Thin panels can't hold an axle by themselves. Design one mounting that gives a firm thread wherever a sweeper's roll-out hopper has a wheel or a guide roller.

It goes into two kinds of steel panel: 1.5 mm on the hopper, 4 mm on the chassis. The panel's running side is the datum. The wheel or roller must seat on a flat face 4 mm out from it, at right angles to the thread. Up to 25 mm is free behind the panel. On the chassis, a runner on the hopper, 18 mm wide, passes over each guide roller, which is 30 mm in diameter. The runner's outer edge lies level with the seat, and the hopper has 2 mm of play to either side.

Wheels come on a shoulder screw with 16 mm of M10 thread, guide rollers on an M10 stud 14 mm long. The worst loads are 750 N across a guide roller, 10 mm out from the seat, in the 4 mm panel, and 410 N across a wheel, 15 mm out, in the 1.5 mm panel.

Dirt and water reach it. Each machine has six, so 600 a year.

An axle loaded from the side tries to tip its mounting out of the panel. So the boss has a flange on the running side and a barrel through the panel, turned from S235 bar that welds to either panel.

The flange is 4 mm thick, which gives the seat its height. It is 34 mm in diameter against the panel and steps in to 28 mm at the seat. In the thin panel the wheel's 410 N acts 19 mm out: 7.8 N m. The wide flange spreads that over the sheet.

On the chassis the step keeps the flange out of the runner's way. At 34 mm all through, it would stand 2 mm higher than the top of the roller, and the runner reaches right to the seat, so there would be no gap for the hopper's 2 mm of side play and it would rub or jam. The 28 mm part stays 1 mm below the top of the roller, and the runner passes over it. The 34 mm rim is only 1 mm thick, so it lies 3 mm back from the seat. That leaves 1 mm between rim and runner when the hopper has moved over by its full 2 mm.

The barrel is 24 mm in diameter and reaches 14 mm behind the flange. It centres the boss in its hole and can be welded round. The M10 thread runs right through, 18 mm in all, so the 16 mm screw doesn't bottom and water can drain. Small chamfers on the outer edges help it into the hole. It is powder coated together with its panel.

CAD program (FreeCAD, mm):

```python
"""Trolley boss. Takes the axle of a wheel or the stud of a guide roller.

The seat is at z = 0 and faces +z; the panel's running side is at z = -4.
"""

import FreeCAD as App
import Part
from FreeCAD import Vector

TROLLEY_BOSS_D = 24


def turned(profile):
    """Revolves corners (radius, z) about z."""
    points = [Vector(r, 0, z) for r, z in profile]
    face = Part.Face(Part.makePolygon(points + points[:1]))
    return face.revolve(Vector(0, 0, 0), Vector(0, 0, 1), 360)


# The flange steps in from its thin rim, so that the hopper's runner passes over it
TROLLEY_BOSS_PROFILE = [(5, -18), (TROLLEY_BOSS_D / 2 - 0.5, -18), (TROLLEY_BOSS_D / 2, -17.5), (TROLLEY_BOSS_D / 2, -4), (17, -4), (17, -3), (14, -3), (14, -0.5), (13.5, 0), (5, 0)]

boss = turned(TROLLEY_BOSS_PROFILE)

result = boss
Part.show(result)
```
